In a micropipette's counter, one small part must move the tenths wheel on by one digit for every ten of the fine wheel's 50 divisions, and lock it in between. It turns on a fixed 1.2 mm axle 9.6 mm from the wheels' axis; taking the top of the tenths wheel's drum as zero, that wheel carries 20 leaves, 0.6 mm wide and reaching 5.86 mm from its axis, alternately 0.8 and 1.9 mm high, and the fine wheel's 40-tooth gear (module 0.4, shift -0.35) lies at 1.9 to 2.9 mm with a 15.8 mm drum above. The carry must be complete at each whole tenth and take no more than a division and a half; frame posts limit the radius to 4.4 mm, nothing else holds the part endwise, it runs dry through 121 °C steam cycles, and we need 20,000 a year.

This part rubs on the leaves at every carry and runs dry, so it is a precision moulding in PEEK.

An 8-tooth gear on the 40-tooth wheel turns it five times as fast, once per ten divisions. One division is then 36° of the cam. Two teeth, between gaps 25° apart, move the wheel by two leaves, which is one digit, in about 50° or 1.4 divisions. The middle of the carry is set 26° before the whole tenth, so the digit is home when the fine wheel reads zero.

Over the teeth runs a round rim of 4.3 mm radius. Two long leaves ride on it with 0.04 mm of play and lock the wheel. A notch lets one of them through during the carry. Teeth and rim together are 1.6 mm high, so the two wheels hold the cam endwise with 0.15 mm each side.

The hub is 6 mm long. If it ended at the gear, 2.6 mm up, the 0.08 mm of bearing play could tip the rim by 0.13 mm and use up nearly all that room.

The model, in OpenSCAD:

```openscad
// Carry cam. Geared up five times from the fine wheel, so that a tenth is carried in a division and a half.
// Drawn at a whole tenth, with the wheels' axis toward -y; z = 0 is its foot, 0.15 mm above the top of the tenths wheel's drum.

$fn = 96;

DRAFT = 0.009;  // slope of long cores, half a degree
PLAY = 0.15;  // a side, between mouldings
RUN = 0.04;  // a side, in the counter's bearings
FINE_GEAR_H = 1;
FINE_TEETH = 40;
WHEEL_TEETH = 20;
PINION_TEETH = 8;
SHIFT = 0.35;
BACKLASH = 0.08;
LEAF_W = 0.6;
LEAF_H = 0.8;
NOTCH_H = 1.2;
CAM_R = 4.3;
CAM_REST = 26;  // degrees past the middle of its carry at a whole tenth
HUB_R = 1.25;
CAM_L = 6;
AXLE_D = 1.2;
AXLE_Y = 9.6;
eps = 0.01;

function polar(r, angle) = [r * cos(angle), r * sin(angle)];

// Centre of the circle through three points.
function centre(a, b, c) =
    let (u = b - a, v = c - a, uu = u * u, vv = v * v)
    a + [v.y * uu - u.y * vv, u.x * vv - v.x * uu] / (2 * cross(u, v));

// Points of the arc, shorter than a half turn, from a through b to c.
function arc(a, b, c, steps = 12) =
    let (
        o = centre(a, b, c),
        start = atan2(a.y - o.y, a.x - o.x),
        end = atan2(c.y - o.y, c.x - o.x),
        sweep = (end - start + 540) % 360 - 180
    )
    [for (i = [0:steps]) o + polar(norm(a - o), start + sweep * i / steps)];

// Involute teeth of 20 degrees between the counter's two axes, shifted toward the wheel;
// a wheel has a gap on the x axis, a pinion a tooth.
module gear(teeth, mate) {
    size = 2 * AXLE_Y / (teeth + mate);
    shift = teeth < mate ? SHIFT : -SHIFT;
    pitch = size * teeth / 2;
    root = pitch + size * (shift - 1.15);
    base = pitch * cos(20);
    tip = pitch + size * (shift + 0.9);
    thickness = size * (PI / 2 + 2 * shift * tan(20)) - BACKLASH / 2;

    function involute(r) = let (a = acos(base / r)) tan(a) * 180 / PI - a;
    function half(r) = thickness / (2 * pitch) * 180 / PI + involute(pitch) - involute(max(r, base));
    function flank(side) = [for (r = [root - 0.2, base, (base + tip) / 2, tip]) polar(r, side * half(r))];

    left = flank(1);
    right = flank(-1);
    circle(root);
    for (i = [0:teeth - 1])
        rotate((teeth < mate ? 0 : 180 / teeth) + i * 360 / teeth)
            polygon(concat(
                [right[0]],
                arc(right[1], right[2], right[3]),
                [[tip, 0]],
                arc(left[3], left[2], left[1]),
                [left[0]]
            ));
}

// How far leaves reach if the two beside the middle one ride on a rim.
function leaf_tip(rim, count) =
    let (p = polar(AXLE_Y, 360 / count))
    p.x - sqrt(pow(rim + LEAF_W / 2 + RUN, 2) - pow(p.y, 2)) + LEAF_W / 2;

// The driving half of a carry, on the x axis: two teeth under a rim, and between them a notch for the long leaf.
module carry(rim, count, pitch, mouth, teeth_h, rim_h) {
    notch_floor = AXLE_Y - leaf_tip(rim, count) - PLAY;
    width = LEAF_W / 2 + 0.1;

    module gap() {
        polygon([
            [notch_floor, -width], [rim - 0.4, -width], [rim + 0.1, -mouth],
            [rim + 0.1, mouth], [rim - 0.4, width], [notch_floor, width]
        ]);
    }

    difference() {
        union() {
            linear_extrude(teeth_h) {
                difference() {
                    intersection() {
                        circle(rim - 0.02);
                        polygon([[0, 0], polar(2 * rim, -pitch), polar(2 * rim, pitch)]);
                    }
                    for (angle = [-pitch, pitch])
                        rotate(angle) gap();
                }
                circle(notch_floor + 0.05);
            }
            translate([0, 0, teeth_h])
                cylinder(h = rim_h, r1 = rim, r2 = rim - DRAFT * rim_h);
        }
        translate([0, 0, -eps])
            linear_extrude(teeth_h + NOTCH_H + eps) gap();
    }
}

module cam() {
    difference() {
        union() {
            rotate(-90 - CAM_REST)
                carry(CAM_R, WHEEL_TEETH, pitch = 25, mouth = 0.52, teeth_h = LEAF_H, rim_h = LEAF_H);
            translate([0, 0, 2 * LEAF_H])
                linear_extrude(FINE_GEAR_H) gear(PINION_TEETH, FINE_TEETH);
            cylinder(h = CAM_L, r1 = HUB_R + 0.03, r2 = HUB_R - 0.03);
        }
        translate([0, 0, -eps])
            cylinder(h = CAM_L + 2 * eps, r = AXLE_D / 2 + RUN);
    }
}

cam();
```
